- Datum: the tank's axis; heights from its rim, so all are negative.
- Task: hang under a vacuum's lid, hold a filter cartridge from inside and guide a float.
- Lid: a collar 131 mm outside, from −69 to −90, with four slots from −85.6 to −80.5, each 18.8 mm wide, centred 55 mm sideways and 30 mm fore and aft of the axis.
- Float: a cup, open below, 70 mm across and 60 high. It rises freely to a seat at −75 and needs at least 80 mm of travel.
- Cartridge: 137 mm bore, from −70.5 to −255.5, slid on from below.
- Retainer: a 13.6 mm stem with two lugs, 8 mm wide and 30 mm across, enters from below with its lugs fore and aft, turns 90° clockwise as seen from below and pulls down on the cage with about 60 N.
- Clogged paper presses inward with up to 16 kPa. Water and dust.
- Air must pass freely through the sides.
- One per machine, 150,000 a year.

The cage is an open basket in injection-moulded PP, 136 mm at its top ring, so the cartridge slides over with 0.5 mm a side. Four barbs inside that ring snap into the collar's slots, which also stop the cage turning when the retainer is twisted.

Seven rings, 19 mm apart, and eight uprights support the paper and leave most of the side open. Behind each upright a rib runs inward to guide the float, with 1.4 mm of play at the floor and 2.8 mm at the top. That taper is the core's draft. The uprights lie along the pull of two slides.

The floor is at −245, which gives the float 110 mm of travel. It is 2.5 mm thick, with a keyhole for the retainer and two stops that mark locked and free.

PP relaxes under a steady clamp, so some of the 60 N will be lost; soft end rings on the cartridge have to make up for that.

The part in FreeCAD (millimetres):

```python
"""Cage."""

import math

import FreeCAD as App
import Part
from FreeCAD import Vector

WALL = 2.5
SNAP_Y, SNAP_W, SNAP_Z = 30, 18, -85.5  # four barbs of the cage in slots of the collar
CAGE_FLOOR = -245
CAGE_RINGS = 7
RING_STEP = 19
FLOAT_D = 70
FLOAT_PLAY = 1.4
CAGE_TOP = [(65.8, -72), (68, -72), (68, -92.3), (57, -93.8), (57, -90.5), (65.5, -90.5)]
CAGE_BARB = [(66.5, -81), (65.7, -81), (64.5, SNAP_Z + 1), (64.5, SNAP_Z), (66.5, SNAP_Z)]
CAGE_ROOM = [(0, CAGE_FLOOR), (56, CAGE_FLOOR), (58, -89), (0, -89)]

ORIGIN = Vector(0, 0, 0)
X_AXIS, Y_AXIS, Z_AXIS = Vector(1, 0, 0), Vector(0, 1, 0), Vector(0, 0, 1)


def turned(points):
    """Feature: an outline (radius, z), revolved; its seam lies at the rear."""
    outline = Part.makePolygon([Vector(0, r, z) for r, z in points + points[:1]])
    return Part.Face(outline).revolve(ORIGIN, Z_AXIS, 360)


def peg(d, z0, z1):
    """Feature: a round boss or hole, d across."""
    return turned([(0, z0), (d / 2, z0), (d / 2, z1), (0, z1)])


def tapered(length, width, height, taper):
    """Feature: a block on the origin, its four sides leaning in by taper degrees."""
    x, y = length / 2, width / 2
    inset = height * math.tan(math.radians(taper))
    wedge = Part.makeWedge(
        -x, 0, -y, -y + inset, -x + inset,
        x, height, y, y - inset, x - inset,
    )
    return wedge.rotated(ORIGIN, X_AXIS, 90)  # a wedge narrows along y


def snap_slots(z0, z1):
    return Part.makeCompound([
        Part.makeBox(40, SNAP_W, z1 - z0, Vector(x - 20, y - SNAP_W / 2, z0))
        for x in (-55, 55)
        for y in (-SNAP_Y, SNAP_Y)
    ])


rib_start, rib_end = FLOAT_D / 2 + FLOAT_PLAY, 62
rib = tapered(rib_end - rib_start, 4.2, -91 - CAGE_FLOOR, 0.52)
rib = rib.translated(Vector((rib_start + rib_end) / 2, 0, CAGE_FLOOR))
ribs = Part.makeCompound([rib.rotated(ORIGIN, Z_AXIS, 45 * k) for k in range(8)])
ribs = ribs.common(turned(CAGE_ROOM))

# outside each rib, along the slides' pull
upright_h = -91 - (CAGE_FLOOR - 2)
upright_z = -91 - upright_h / 2
upright = tapered(upright_h, 3.8, 70, 0.6).rotated(ORIGIN, Y_AXIS, 90)
sides = []
for y in (-40.3, 0, 40.3):
    side = upright.translated(Vector(0, y, upright_z))
    sides += [side, side.rotated(ORIGIN, Z_AXIS, 180)]
uprights = (
    Part.makeBox(2.6, 140, upright_h, Vector(-1.3, -70, upright_z - upright_h / 2))
    .multiFuse(sides)
    .common(peg(129, CAGE_FLOOR - 1.5, -91.5))
)

barbs = snap_slots(SNAP_Z, -72).common(turned(CAGE_BARB))

cage = (
    turned(CAGE_TOP)
    .cut(snap_slots(CAGE_TOP[-1][1], SNAP_Z))  # a window under each barb
    .fuse(barbs)
    .fuse(uprights)
)
for k in range(1, CAGE_RINGS + 1):
    z = CAGE_FLOOR + RING_STEP * k
    cage = cage.fuse(turned([(55, z - 1.7), (66.5, z - 0.8), (66.5, z + 0.8), (55, z + 1.7)]))
floor = turned(
    [(0, CAGE_FLOOR - WALL), (66.5, CAGE_FLOOR - WALL), (66.5, CAGE_FLOOR - 0.8), (56, CAGE_FLOOR), (0, CAGE_FLOOR)]
)
cage = cage.fuse(floor).cut(turned(CAGE_ROOM)).fuse(ribs)

# keyhole for the retainer
cage = cage.cut(peg(14.6, CAGE_FLOOR - WALL, CAGE_FLOOR))
cage = cage.cut(Part.makeBox(8.4, 31, WALL, Vector(-8.4 / 2, -31 / 2, CAGE_FLOOR - WALL)))

# its stops, locked and free
for x, y, length, width in ((12, 8, 2.4, 8), (-8.4, -12, 8, 2.4)):
    stop = tapered(length, width, 4.5, 0.6).translated(Vector(x, y, CAGE_FLOOR))
    cage = cage.fuse(stop)

result = cage.removeSplitter()
Part.show(result)
```
